Eight posts hold the battery deck of a small racing quadcopter above its lower plates, so 2,400 are needed a year. The clear height between plate and deck must be 35 mm.

Measured from the post's lower face, an M3 screw comes up through the plates and reaches 6.6 mm into the post. From the upper face, another M3 screw comes down through the deck and reaches 4.8 mm in. Both are secured with thread locker and undone for repairs.

At the tightest place a speed controller leaves a free circle of 6.5 mm round the post's axis. In flight a post sees about 5 N along its length; crashes add side knocks. It is used outdoors in dry weather.

The screws and the free circle settle the section: 5.5 mm round leaves 1.25 mm of wall outside an M3 thread and 0.5 mm to the controller. At 5 N strength is no issue, so 6061-T6 bar serves. It is sawn, then faced to 35 mm, drilled and tapped at both ends.

Both ends are alike, so a post cannot be fitted upside down. The threads are 8 mm deep, 1.4 mm more than the longer screw needs, so neither screw bottoms before it clamps. The tapping holes run to 10.5 mm to give the tap room, and about 12 mm in the middle stays solid. A 0.3 mm chamfer breaks each outer edge. The posts are anodised black.

The model, in build123d:

```python
"""Standoff."""

import math
from build123d import *

M3 = 3
M3_CORE = 2.5
STANDOFF_H = 35
STANDOFF_D, STANDOFF_THREAD, STANDOFF_DRILL, STANDOFF_CHAMFER = 5.5, 8, 10.5, 0.3


def turned(profile):
    """The section (radius, z) of a round piece."""
    with BuildSketch(Plane.XZ) as section:
        Polygon(*profile, align=None)
    return section.sketch


def drill_point(d):
    return d / 2 / math.tan(math.radians(59))


r, c = STANDOFF_D / 2, STANDOFF_CHAMFER
end = [(0, STANDOFF_DRILL + drill_point(M3_CORE)), (M3_CORE / 2, STANDOFF_DRILL), (M3_CORE / 2, STANDOFF_THREAD), (M3 / 2, STANDOFF_THREAD), (M3 / 2, 0), (r - c, 0), (r, c)]
with BuildPart() as standoff:
    revolve(turned(end + [(x, STANDOFF_H - z) for x, z in reversed(end)]), Axis.Z)

result = standoff.part
```
